- Raceway for the balls of a small linear slide whose blocks are aluminium.
- Seat: two of these lie side by side in a groove 4.8 mm wide and 1.8 mm deep, with their axes 2.8 mm apart. The groove has 43.45 mm of usable length.
- Balls: 3.175 mm, hardened. A ball's centre runs 2.29 mm from this part's axis, and the line between them slants 38° toward the neighbouring raceway.
- Over the full stroke the contacts cover 37.9 mm of length, and come no nearer than 2.4 mm to either end of the groove.
- Worst load: 57 N on one contact, standing still, when someone leans on the instrument. No dent may remain that can be felt at micrometre steps.
- Greased; the ends are sometimes exposed to room air and isopropanol wipes.
- 4,000 a year.

57 N on a 3.175 mm ball would dent aluminium, so the ball needs a hard track of its own. Bearing steel 100Cr6 is cut to length, hardened, and ground round and along one flat.

The groove sets the diameter: 4.8 - 2.8 = 2 mm. On a plain round of that size the contact pressure would pass 5,000 MPa, above the usual static limit of 4,200. On a flat it is about 3,900 MPa, so one side is ground away.

The flat lies 2.29 - 1.59 = 0.7 mm from the axis and is 1.4 mm wide. The loaded spot is only about 0.17 mm across, so the ball still runs well inside the flat if the rod is laid slightly turned.

The length is 42.95 mm, 0.5 mm less than the groove, so the rod never stands out at the end. The ends have 0.2 mm chamfers.

The part in FreeCAD (millimetres):

```python
"""Long rod."""

import FreeCAD as App
import Part
from FreeCAD import Vector

IN = 25.4
EDGE = 0.2  # broken edges
ROD_D = 2
RACE_AT = 0.7  # the balls run on a ground flat, that far from the rod's axis
ROD_PLAY = 0.5
END_PLATE_T = 0.5
TRAVEL = IN / 2
PLATE_L = 2.25 * IN
SADDLE_L = PLATE_L - TRAVEL - 2 * END_PLATE_T
LONG_ROD = SADDLE_L - ROD_PLAY


def ground_rod(d, length):
    rod = Part.makeCylinder(d / 2, length, Vector(0, 0, -length / 2))
    rims = [e for e in rod.Edges if isinstance(e.Curve, Part.Circle)]
    return rod.makeChamfer(EDGE, rims)


length = LONG_ROD

rod = ground_rod(ROD_D, length)
ground_off = Part.makeBox(
    ROD_D, 2 * ROD_D, length + 2, Vector(RACE_AT, -ROD_D, -length / 2 - 1)
)

result = rod.cut(ground_off)
Part.show(result)
```
